- One sits near each end of the cross shaft in a circuit breaker's racking drive, and turns the cam that moves the breaker.
- Seen from the side (mm): y runs back, z up from the cubicle floor. Shaft axis y 228, z 28; cam axis y 168, z 108.
- The cam has teeth of module 2.5 and 20° on a pitch radius of 50, and is 4.76 thick, from x 146.1 off the middle. It turns 75.5°, at 1:1.
- Shaft: Ø19.05 with two flats 16 apart, from x 146.1 to 150.86. The sector goes on from the shaft's end, up to where the flats begin, and is welded there. With the breaker connected the flats are horizontal, and a tooth gap of the cam lies on the line of centres. From there the shaft's upper side turns backward.
- Sideways room: from the breaker's cheek at x 144.04 to the cradle's side plate at 164.46. The cradle's floor is at z 3.04.
- Torque: 74 N m on the shaft, half to each side.
- Hand-cranked, greased, indoors; 4000 a year.

A whole gear won't fit: with a tip radius of 52.5 mm it would reach 24.5 mm below the cubicle floor. The cam turns only 75.5°, so a toothed sector is enough.

It is blanked complete with its teeth from 4.76 mm S355, the cam's thickness. At 4000 a year one die saves cutting teeth on each piece.

- **Teeth:** ten at 9° pitch. When connected, one lies on the line of centres, opposite the cam's gap, with one behind it and eight in front. After 75.5° the last has passed that line by 3.5° and is still in mesh. The front ones swing up as the breaker moves out, so none meets the floor.
- **Tooth load:** 37 N m at 50 mm is 740 N. With a form factor of 0.39 the root sees 740/(4.76 × 2.5 × 0.39) = 159 MPa.
- **Hub:** 32 mm across, round a bore with flats 16.1 mm apart. The flats set the angle of the teeth on the shaft, so both cams move together.

The part in build123d (millimetres):

```python
"""Sector, as it stands when connected: the origin is on the shaft's axis, X runs back, Y up and Z along the shaft."""

import math
from build123d import *

def polar(radius, angle, centre=(0, 0)):
    return centre[0] + radius * math.cos(math.radians(angle)), centre[1] + radius * math.sin(math.radians(angle))


def heading(p, q):
    return math.degrees(math.atan2(q[1] - p[1], q[0] - p[0]))


T5 = 4.76
SIDES = (-1, 1)
CROSS_SHAFT = (228, 28)
CAM_PIVOT = (168, 108)
ROUND_BAR = 19.05
SECTOR_MODULE = 2.5
SECTOR_TEETH = 40
BACKLASH = 0.2
SECTOR_FLATS = 16


def discs(across, *centres):
    with BuildSketch() as flat:
        with Locations(*centres or [(0, 0)]):
            Circle(across / 2)
    return flat.sketch


def flatted(across, flats):
    """A circle with two flats, which carries torque."""
    with BuildSketch() as flat:
        Circle(across / 2)
        Rectangle(across + 1, flats, mode=Mode.INTERSECT)
    return flat.sketch


def gear(module, count, angles, *rest):
    """Involute teeth of 20 degrees at these angles; a sector is closed through the points of rest."""
    pitch = module * count / 2
    base, root, tip = polar(pitch, 20)[0], pitch - 1.25 * module, pitch + module

    def half(radius):
        roll = [math.tan(a) - a for a in (math.radians(20), math.acos(min(base / radius, 1)))]
        return math.degrees((math.pi * module / 2 - BACKLASH) / (2 * pitch) + roll[0] - roll[1])

    foot = base if base > root + 0.3 else root
    radii = [foot + (tip - foot) * f for f in (0, 0.2, 0.5, 1)]
    with BuildSketch() as flat:
        with BuildLine():
            for a in angles:
                for s in SIDES:
                    Spline(*[polar(r, a + s * half(r)) for r in radii])
                    if foot > root:
                        Line(polar(root, a + s * half(root)), polar(base, a + s * half(base)))
                CenterArc((0, 0), tip, a - half(tip), 2 * half(tip))
            for a in angles[:-1] if rest else angles:
                CenterArc((0, 0), root, a + half(root), 360 / count - 2 * half(root))
            if rest:
                Polyline(polar(root, angles[-1] + half(root)), *rest, polar(root, angles[0] - half(root)))
        make_face()
    return flat.sketch


def pad(axis, start, end, *sketches, draft=0, mode=Mode.ADD):
    """Extrudes sketches along an axis. They are drawn in (y, z) for X, (x, z) for Y and (x, y) for Z, and draft narrows them toward the end."""
    plane = {"X": Plane.YZ.offset(start), "Y": Plane.XZ.offset(-start), "Z": Plane.XY.offset(start)}[axis]
    way = Vector(*[(end - start) * (a == axis) for a in "XYZ"])
    faces = [plane * face for sketch in sketches for face in sketch.faces()]
    extrude([f if f.normal_at().dot(way) > 0 else -f for f in faces], amount=way.length, taper=draft, mode=mode)


def cut(axis, start, end, *sketches, draft=0):
    pad(axis, start, end, *sketches, draft=draft, mode=Mode.SUBTRACT)


def plate(thick, shapes, *holes):
    """A flat piece on z = 0."""
    with BuildPart() as piece:
        pad("Z", 0, thick, *shapes)
        if holes:
            cut("Z", 0, thick, *holes)
    return piece.part


mesh = heading(CROSS_SHAFT, CAM_PIVOT)
teeth = gear(SECTOR_MODULE, SECTOR_TEETH, [mesh + 360 / SECTOR_TEETH * k for k in range(-1, 9)], polar(15, 255), polar(15, 60))

result = plate(T5, [teeth, discs(32)], flatted(ROUND_BAR + 0.15, SECTOR_FLATS + 0.1))
```
